An operator pushes a loaded bin dolly, 65 kg in all, into a lift tower. This guide centres its deck on the last stretch, one guide on each side, before forks lift it. Make one part that suits both sides; we use 80 a year.

Depths are from the tower's front, and offsets from the side wall's inner face. The wall is a 45 mm post, then a 45 mm high rail behind it with a 10 mm slot along its middle, 150 mm above the floor. Another guide begins at 185 mm depth.

The deck is 400 mm wide between walls 440 mm apart, and should end with 2 mm of play each side. Its edge is 150 to 162 mm above the floor. When it is home, a swivel castor's axis stands at 125 mm depth and 78 mm offset. The wheel sweeps a 150 mm circle and must rise past the guide whichever way it points.

The deck rubs along this part at every entry, so I want a plastic that slides well and spares the deck's edge. HDPE does, and it mills easily at 80 a year.

The deck needs 20 - 2 = 18 mm of thickness. A ramp climbs from 3 to 18 mm between 15 and 60 mm depth, a slope of about 18 degrees, so a push straightens the dolly. The guide is 40 mm high, centred on the rail, which covers the deck's edge with room above and below.

The castor's circle would cut into it, so I mill a hollow of 152 mm diameter about the castor's axis. At its deepest it leaves 2 mm of plastic, backed by the rail. Behind it the guide is 14 mm thick and ends at 184 mm.

The hollow gives the wheel 1 mm of room, but the deck can stand 2 mm to one side. A wheel that points outward then passes 1 mm from the rail, and catches a square lower edge by 1 mm as it rises. So the hollow has a bevel all along its top and bottom edges, 1.5 mm deep and 10 mm high. It thins these edges to 0.5 mm at the deepest point, so the wheel enters with 0.5 mm to spare, slides past and shifts the dolly 1 mm back toward the middle.

One countersunk M6 screw sits in the land before the hollow and one in the land behind it, both over the rail's slot. The part is symmetrical about mid-height, so turning it over makes the other hand.

The model, in CadQuery:

```python
"""Deck guide. Its ramp centres the dolly's deck before the castors reach the forks, and a swivelled wheel rises through its hollow; y runs inward."""

import cadquery as cq

CLEAR = {3: 3.4, 4: 4.5, 5: 5.5, 6: 6.6, 8: 9, 10: 11}
HEADS = {  # diameter, height, key
    "Cap": {3: (5.5, 3, 2.5), 4: (7, 4, 3), 5: (8.5, 5, 4), 6: (10, 6, 5), 8: (13, 8, 6), 10: (16, 10, 8)},
    "Button": {4: (7.6, 2.2, 2.5), 5: (9.5, 2.75, 3), 6: (10.5, 3.3, 4), 8: (14, 4.4, 5), 10: (17.5, 5.5, 6)},
    "Sunk": {6: (13.44, 3.72, 4), 8: (17.92, 4.96, 5), 10: (22.4, 6.2, 6)},
}
P = 45
WIDTH = 530
CAGE_DEPTH = 735
INNER = WIDTH / 2 - P
MID_Y = CAGE_DEPTH / 2
GUIDE_T = 18
GUIDE_SPREAD = 160
DECK_GUIDE_H = 40
DECK_GUIDE_END = MID_Y - GUIDE_SPREAD - P / 2 - 1
DECK_GUIDE_SCREWS = (69, 175)
DECK_GUIDE_START, DECK_GUIDE_LANDS = 15, (GUIDE_T, 14)  # its thickness before and behind the hollow
BIN_L = 600
BIN_PLAY = 2  # to the guides, all round
BIN_Y = P + GUIDE_T + BIN_PLAY + BIN_L / 2
DOLLY_WHEEL = 100
DOLLY_TRAIL = 25
DOLLY_CASTOR_X = 142
DOLLY_CASTOR_Y = 240
SWIVEL_Y, SWIVEL_D = BIN_Y - DOLLY_CASTOR_Y, DOLLY_WHEEL + 2 * DOLLY_TRAIL + 2  # the circle in which a wheel swivels
BEVEL_DEPTH, BEVEL_H = 1.5, 10  # on the hollow's top and bottom edges; leads in a wheel that stands 2 to one side


front, rear = DECK_GUIDE_LANDS
part = (
    cq.Workplane("XY")
    .polyline([(DECK_GUIDE_START, 0), (DECK_GUIDE_START, 3), (DECK_GUIDE_START + P, front), (SWIVEL_Y, front), (SWIVEL_Y, rear),
               (DECK_GUIDE_END, rear), (DECK_GUIDE_END, 0)])
    .close()
    .extrude(DECK_GUIDE_H / 2, both=True)
    .edges("|Z")
    .fillet(1)
)

hollow = (
    cq.Workplane("XZ", origin=(SWIVEL_Y, INNER - DOLLY_CASTOR_X, 0))
    .polyline([
        (0, -DECK_GUIDE_H / 2),
        (SWIVEL_D / 2 + BEVEL_DEPTH, -DECK_GUIDE_H / 2),
        (SWIVEL_D / 2, -DECK_GUIDE_H / 2 + BEVEL_H),
        (SWIVEL_D / 2, DECK_GUIDE_H / 2 - BEVEL_H),
        (SWIVEL_D / 2 + BEVEL_DEPTH, DECK_GUIDE_H / 2),
        (0, DECK_GUIDE_H / 2),
    ])
    .close()
    .revolve(360, (0, 0), (0, 1))
)
part = part.cut(hollow)

# Clearance holes with seats for ISO 10642 heads
for x, land in zip(DECK_GUIDE_SCREWS, DECK_GUIDE_LANDS):
    part = (
        part.copyWorkplane(cq.Workplane("ZX", origin=(0, land, 0)))
        .pushPoints([(0, x)])
        .cskHole(CLEAR[6], HEADS["Sunk"][6][0], 90, depth=land)
    )

result = part
```
